Three slotted optical switches read three discs on the end of a shaft. This part holds the switches in line under the discs. Sizes are from the shaft's axis and from the rear edge of the steel deck that carries its bearing.

1. The discs have a radius of 50 mm, are 2 mm thick, and have their middles 16, 31 and 46 mm behind the deck's edge.
2. Each switch has a foot of 26 x 13.4 mm with two M3 screws 19 mm apart, across the shaft. Its slot is 5 mm wide, with the floor 17 mm above the foot's underside.
3. The deck is 12 mm thick with its top 36.5 mm below the axis. Two M5 threads in its edge are 58 mm either side, 42.5 mm below the axis.
4. A cover stands 70 mm behind the deck's edge.
5. The shaft shakes in play. 300 a year.

A disc has only 1.5 mm on each side in its slot, so the distance from the deck matters most. I let a folded face lie flat against the deck's edge. That face sets the distance, and the 5.5 mm screw holes can only shift the shelf sideways or up and down, where there is room.

The shelf's top is 70 mm below the axis. The slots' floors are then at 53 mm, 3 mm under the discs' rims. It reaches back 58 mm, 12 short of the cover.

I use 3 mm galvanised steel, laser cut with one fold. It is stiff enough for switches of a few grams, and an M3 thread gets six turns in it, so the switches need no nuts in a place where fingers don't reach. The upright leg is 37.5 mm high. In plan the shelf tapers from 136 mm to 48, still wider than a switch's foot.

The model, in build123d:

```python
"""Sensor shelf. x = 0 is under the shaft's axis, y = 0 is the deck's rear edge with y running backward, and z = 0 is the shelf's underside, 73 mm below the axis."""

import math
from build123d import *

UP = (Align.CENTER, Align.CENTER, Align.MIN)
SIDES = (-1, 1)
CLEAR = {3: 3.4, 4: 4.5, 5: 5.5, 6: 6.6, 8: 9, 10: 11, 12: 13.5}  # clearance holes, ISO 273 medium
PITCH = {3: 0.5, 4: 0.7, 5: 0.8, 6: 1, 8: 1.25, 10: 1.5, 12: 1.75}  # ISO 261 coarse
AXIS_Z = 995  # height of the shaft's axis above the floor; it runs fore and aft at x = 0


def polygon(*points):
    """A face inside the points, whichever way round they run."""
    area = sum(a[0] * b[1] - a[1] * b[0] for a, b in zip(points, points[1:] + points[:1]))
    return Face(Wire.make_polygon(points if area > 0 else points[::-1]))


def symmetric(*points):
    """A face inside the points and their mirror images."""
    return polygon(*points, *[(-x, y) for x, y in points[::-1] if x])


def rectangle(x0, x1, y0, y1, r=0, mode=Mode.ADD):
    with Locations(((x0 + x1) / 2, (y0 + y1) / 2)):
        RectangleRounded(x1 - x0, y1 - y0, r, mode=mode) if r else Rectangle(x1 - x0, y1 - y0, mode=mode)


def both(*values):
    return [s * v for v in values for s in SIDES]


def flange(a, b, leg, t, down=False, r=None, relief=True):
    """Folds a leg square to the plate along its edge a to b, with the plate on the left, and relieves both ends. leg is measured outside."""
    r = r or t
    way = (Vector(b) - Vector(a)).normalized()
    long = math.dist(a, b)
    edge = Plane((*a, 0), x_dir=way, z_dir=(0, 0, 1))
    gap = r + 1.5 * t
    with Locations(edge):
        Box(long, r + t, t, align=Align.MIN, mode=Mode.SUBTRACT)
    if relief:
        with Locations(edge * Pos(-gap, 0, 0), edge * Pos(long, 0, 0)):
            Box(gap, gap, t, align=Align.MIN, mode=Mode.SUBTRACT)
    with BuildSketch(mode=Mode.PRIVATE) as section:
        with Locations((r + t, r + t)):
            Circle(r + t)
            Circle(r, mode=Mode.SUBTRACT)
        Rectangle(r + t, r + t, align=Align.MIN, mode=Mode.INTERSECT)
        rectangle(0, t, r + t, leg)
    across = Plane((*b, t), x_dir=edge.y_dir, z_dir=-way) if down else Plane((*a, 0), x_dir=edge.y_dir, z_dir=way)
    extrude(across * section.sketch, amount=long, dir=across.z_dir)


def drill(points, along, d, depth):
    """Holes from each point along a direction."""
    with Locations(*[Plane(p, z_dir=along) for p in points]):
        Cylinder(d / 2, depth, align=UP, mode=Mode.SUBTRACT)


def drill_point(points, along, d, depth):
    """The 118 degree floor of a blind hole."""
    with Locations(*[Plane(p, z_dir=along).offset(depth) for p in points]):
        Cone(d / 2, 0, 0.3 * d, align=UP, mode=Mode.SUBTRACT)


def tap(groups):
    """Tapped holes: (points, direction, thread, depth of thread, blind). A blind one is drilled four pitches deeper."""
    for points, along, d, depth, blind in groups:
        drill(points, along, d, depth)
        if blind:
            core, deep = d - PITCH[d], depth + 4 * PITCH[d]
            drill(points, along, core, deep)
            drill_point(points, along, core, deep)


def through(points, d, t):
    """Tapped holes right through a plate."""
    return [(x, y, 0) for x, y in points], (0, 0, 1), d, t, False


Y = Vector(0, 1, 0)
PLATE = 3
HEAVY = 12
PILLOW_RISE = 36.5
HEAD_TOP = AXIS_Z - PILLOW_RISE
HEAD_Z = HEAD_TOP - HEAVY
REAR_DECK = (632, 695)
SHAFT_Y = (394, 710, 741.5, 760)
DISC_PITCH = 15
DISC_T = 2
DISCS_Y = [SHAFT_Y[1] + k * DISC_PITCH for k in range(3)]
SENSOR_Z = 925
SENSOR_SCREWS = both(9.5)
SENSOR_SHELF_HALF = 68
EDGE_SCREWS_X = both(58)
SENSOR_PLACES = [(0, y + DISC_T / 2) for y in DISCS_Y]
SENSOR_SHELF_TAPS = [through([(x, y - REAR_DECK[1]) for _, y in SENSOR_PLACES for x in SENSOR_SCREWS], 3, PLATE)]

half, low = SENSOR_SHELF_HALF, SENSOR_Z - PLATE
with BuildPart() as shelf:
    with BuildSketch():
        add(symmetric((half, 0), (half, 14), (24, 58)))
    extrude(amount=PLATE)
    flange((-half, 0), (half, 0), HEAD_TOP + 1 - low, PLATE)
    drill([(x, 0, HEAD_Z + HEAVY / 2 - low) for x in EDGE_SCREWS_X], Y, CLEAR[5], PLATE)
    tap(SENSOR_SHELF_TAPS)

result = shelf.part
```
